This coloured cap finishes the hub ornament on each side of a household robot and keeps a loose black disc in place. Heights are from the disc's rear face, on its axis. The disc's floor is at 1.4 mm; its rim, 77.4 mm across inside, stands to 3 mm, and five dots 16 mm across stand to 2.8 mm on a radius of 24.5 mm. Rim and dots must stay visible. At 10.5 mm to each side of the axis the disc has an opening of 3 × 7 mm. Behind these, the wheel cover has slots of 2.2 × 6.4 mm, centred at 10 mm, which end in a ledge 7 mm below the datum, with free room down to 10 mm. No screw may show, and a service worker must be able to prise the cap off. Two go on each robot, 6,000 a year.

With no screws allowed in view and slots ready behind the disc, the cap holds itself and the disc with two snap hooks. I mould cap and hooks as one piece in ABS, which is tough enough for thin springs.

The plate is 77 mm across and 1.8 mm thick, so it stands 0.2 mm proud of the black rim. Five holes of 16.4 mm leave 0.2 mm round each dot.

Each hook is 6 mm wide and about 1.3 mm thick, and its barb stands out 0.6 mm. It has to bend 0.5 mm to pass the slot. Over the 9.15 mm from the plate to the barb's edge the strain is 1.5 × 1.3 × 0.5 / 9.15² = 1.2 %, which ABS bears. The hooks' tips end 0.65 mm short of the room's floor. The mould needs two slides for the barbs.

Two features let the cap be prised off. First, the barbs' upper faces slope at 45°, from 7.15 mm below the datum at the hook's face to 7.75 mm at the barb's edge, whose lower corner lies at 8.25 mm. With faces square to the pull, each newton bends a hook inward with a lever of only 0.7 mm, while friction of about 0.3 holds it out with 0.3 × 8.5 = 2.6 mm, so such barbs lock until they break. Bending a hook 0.5 mm takes 3 × 2,200 × 1.1 × 0.5 / 9.15³ = 4.7 N, so on the slope each lets go at about 4.7 × 1.3 / 0.7 = 9 N. Second, no blade gets under a plain round plate, which lies on the disc's floor with 0.2 mm to the rim. So its edge has a notch 8 mm wide and 3 mm deep, midway between two dots and a quarter turn from the hooks, with the underside behind it hollowed 1 mm deep for another 2 mm. A screwdriver's tip 0.5 mm thick, leant on the rim, reaches over 1 mm under the plate.

The part in OpenSCAD (millimetres):

```openscad
// Hub cap.

$fn = 240;

hook_w = 6;  // snap hooks
hook_t = 1.3;
barb = 0.6;
hook_play = 0.15;
hub_cap_d = 77;
hub_deep = 3;
dot_ring = 24.5;
dot_d = 16;
dots = 5;
hub_hook = 11;  // from the axis
hub_catch = 7;  // below the disc
notch = [8, 3];  // for a blade: the notch's width and depth
hollow = [2, 1];  // how far and how high the plate is hollowed behind it
eps = 0.01;

// Two snap hooks that hang from the level root; their outer faces lie at reach along x,
// and their barbs catch under the level catch. The barbs' upper faces slope at 45 degrees,
// so that the hooks bow free when the cap is prised.
module hooks(reach, root, catch) {
    ledge = catch - hook_play;
    side = [
        [reach - hook_t - 0.1, root],
        [reach - hook_t - 0.1, root + eps],
        [reach, root + eps],
        [reach, ledge],
        [reach + barb, ledge - barb],
        [reach + barb, ledge - barb - 0.5],
        [reach - 0.3, ledge - 2.2],
        [reach - hook_t + 0.15, ledge - 2.2]
    ];
    pair()
        rotate([90, 0, 0])
            linear_extrude(hook_w, center = true)
                polygon(side);
}

// Features and their twins on the other side.
module pair() {
    children();
    mirror([1, 0, 0]) children();
}

module disc() {
    difference() {
        translate([0, 0, 1.4])
            linear_extrude(hub_deep - 1.2)
                difference() {
                    circle(d = hub_cap_d);
                    for (k = [0 : dots - 1])
                        rotate(90 + k * 360 / dots)
                            translate([dot_ring, 0])
                                circle(dot_d / 2 + 0.2);
                }
        translate([0, -hub_cap_d / 2, 1.4]) {  // midway between two dots
            cube([notch[0], 2 * notch[1], 2 * hub_deep], center = true);
            cube([notch[0], 2 * (notch[1] + hollow[0]), 2 * hollow[1]], center = true);
        }
    }
}

union() {
    disc();
    hooks(hub_hook, 1.4, -hub_catch);
}
```
